On each side of a rover's bridge, a member ties the front cross beam to the rear one and carries the plates that hold the track. The beams are 30 mm high and their facing sides are 270 mm apart; this distance also sets the track's wheelbase. From the front end and the underside, plates are screwed to its inboard face 15 mm up, at 16 and 31 mm from either end, and a foot is screwed to its underside at 23.5 mm, all with M6. The screws at 16 mm also hold the corner brackets that join it to the beams. In a hard stop the front end passes 600 N from the beam into the plates. Customers will want to fix things to it too. It lives outdoors, and 100 a year are wanted.

Screws arrive on two faces and customers will add more, so I use 30 x 30 mm T-slot profile in 6063-T6: each face has a slot for M6 nuts along its whole length, and nothing needs drilling. It also matches the beams' height, so their faces lie level.

The only size to make is the length, 270 mm. Both ends are sawn square, because they butt against the beams and hold them apart.

Strength isn't the limit. With 600 N passing from the beam to the farther screw, 600 x 31 = 18.6 N m. The slot's lips alone, four strips of 10.9 x 2.1 mm less their rounded corners and the 0.4 mm that the corner voids cut into them, give 1,080 mm³, so the stress is at most 18 MPa.

CAD program (FreeCAD, mm):

```python
"""Rail, along z with its middle at the origin: the front end is at z = -135, the underside at y = 15."""

import FreeCAD as App
import Part
from FreeCAD import Vector

PROFILE, PROFILE_R = 30, 2
SLOT_OPEN, SLOT_LIP, SLOT_W, SLOT_DEPTH, SLOT_BEVEL = 8.2, 2.1, 16.6, 9, 4
PROFILE_CORE, PROFILE_VOID, PROFILE_VOID_AT = 6.8, 3.4, 11.6
CORE_NOTCH_W, CORE_NOTCH_TO = 1.8, 5
BEAM_Y = (-145, 155)
RAIL_L = BEAM_Y[1] - BEAM_Y[0] - PROFILE


def corners(size, at=(0, 0)):
    return [(at[0] + i * size[0] / 2, at[1] + j * size[1] / 2) for i in (-1, 1) for j in (-1, 1)]


def profile_points():
    """The outline of the T-slot section, and its four corner voids."""
    h, lip, floor = PROFILE / 2, PROFILE / 2 - SLOT_LIP, PROFILE / 2 - SLOT_DEPTH
    slot = [(h, -SLOT_OPEN / 2), (lip, -SLOT_OPEN / 2), (lip, -SLOT_W / 2), (floor + SLOT_BEVEL, -SLOT_W / 2), (floor, SLOT_BEVEL - SLOT_W / 2)]
    quarter = slot + [(x, -y) for x, y in slot[::-1]] + [(h, h)]
    outline = []
    for _ in range(4):
        outline += quarter
        quarter = [(-y, x) for x, y in quarter]
    return outline, corners((2 * PROFILE_VOID_AT, 2 * PROFILE_VOID_AT))


def centred_box(width, depth, height, at=(0, 0)):
    return Part.makeBox(width, depth, height, Vector(at[0] - width / 2, at[1] - depth / 2, -height / 2))


def profile_core(length):
    """The round core with its four diagonal notches."""
    core = Part.makeCylinder(PROFILE_CORE / 2, length, Vector(0, 0, -length / 2))
    core = core.multiFuse([
        centred_box(2 * CORE_NOTCH_TO, CORE_NOTCH_W, length),
        centred_box(CORE_NOTCH_W, 2 * CORE_NOTCH_TO, length),
    ]).removeSplitter()
    return core.rotated(Vector(0, 0, 0), Vector(0, 0, 1), 45)


def profile(length):
    outline, voids = profile_points()
    points = [Vector(x, y, -length / 2) for x, y in outline]
    bar = Part.Face(Part.makePolygon(points + points[:1])).extrude(Vector(0, 0, length))

    # the four outer corners
    h = PROFILE / 2
    outer = [e for e in bar.Edges
             if abs(abs(e.CenterOfMass.x) - h) < 1e-4 and abs(abs(e.CenterOfMass.y) - h) < 1e-4]
    bar = bar.makeFillet(PROFILE_R, outer)

    bar = bar.cut(profile_core(length))
    for at in voids:
        bar = bar.cut(centred_box(PROFILE_VOID, PROFILE_VOID, length, at))
    return bar.removeSplitter()


result = profile(RAIL_L)
Part.show(result)
```
